- It holds the stator and the front bearing of a frameless motor in a robot's wrist joint. Datum: the face where it meets the reducer's fixed ring, z toward the rear.
- Fixed ring: 60 mm outside, with a 48 mm recess 2 mm deep that centres this part.
- Front bearing: 26 mm outside, from z = 4 to 9.
- Shaft seal: 22 mm outside, 3 mm wide, in front of the bearing.
- Stator: 47.95 mm across, from z = 10 to 26, bonded in. The rotor runs inside it with an air gap of 0.5 mm.
- Rear flange: seats at z = 28.5, with a pilot of 47.92 mm, 2 mm long.
- Six M3 screws on a 54 mm circle run right through, from flange to reducer.
- Wires pass outside, so stay within 70 mm.
- The winding's heat has to leave through this part.
- 150 a year.

With an air gap of only 0.5 mm, the bearing seat and the stator bore must share one axis. Both open to the rear, so they are turned in the same chucking.

6061 aluminium turns easily and carries the winding's heat on to the joint's housing. The outside is 60 mm, flush with the reducer's ring and well inside the wires.

The 48 mm bore leaves a wall of 6 mm. The six 3.4 mm holes run down its middle, with 1.3 mm of metal on each side. That is thin, but the screws only clamp the stack and the case is pressed lengthwise.

The stator rests on a ledge 2 mm wide, and a relief 1 mm deep lies inside the ledge. In front, a nose of 47.97 mm, 1.5 mm long, centres the case in the reducer's recess without touching its floor.

CAD program (CadQuery, mm):

```python
"""Small motor case. z is measured from the front of the whole joint: the face that meets the reducer's fixed ring, the brief's datum, is at z = 38."""

import cadquery as cq

count = 6
spline, spline_circle, spline_end = 60, 54, 38
pilot = 48
tie_angle = 30
ball = (17, 26, 5)
shaft_seal = 22
stator, stator_length = 48, 16

front_ball = spline_end + 4
stator_z = front_ball + ball[2] + 1
rear_ball = stator_z + stator_length + 1
case_end = rear_ball + 1.5
CLEARANCE = 3.4  # M3
FIT = 0.03


def lathe_section(points):
    """The half section of a round piece, from (diameter, z) corners; a third number chamfers that corner."""
    corners = [cq.Vector(p[0] / 2, p[1]) for p in points]
    section = []
    for k, point in enumerate(points):
        corner = corners[k]
        if len(point) > 2:
            before = corners[k - 1]
            after = corners[(k + 1) % len(corners)]
            section += [corner + (end - corner).normalized() * point[2] for end in (before, after)]
        else:
            section.append(corner)
    return cq.Workplane("XZ").polyline(section).close()


nose, floor = spline_end - 1.5, stator_z - 1
case = lathe_section([
    (shaft_seal, nose, 0.3), (pilot - FIT, nose, 0.4), (pilot - FIT, spline_end), (spline, spline_end, 0.3), (spline, case_end, 0.3), (stator, case_end, 0.4),
    (stator, stator_z), (stator - 4, stator_z), (stator - 4, floor), (ball[1], floor, 0.4), (ball[1], front_ball), (shaft_seal, front_ball),
]).revolve(360, (0, 0), (0, 1))

case = (
    case.faces(">Z").workplane(origin=(0, 0, case_end))
    .polarArray(spline_circle / 2, tie_angle, 360, count)
    .hole(CLEARANCE)
)

result = case
```
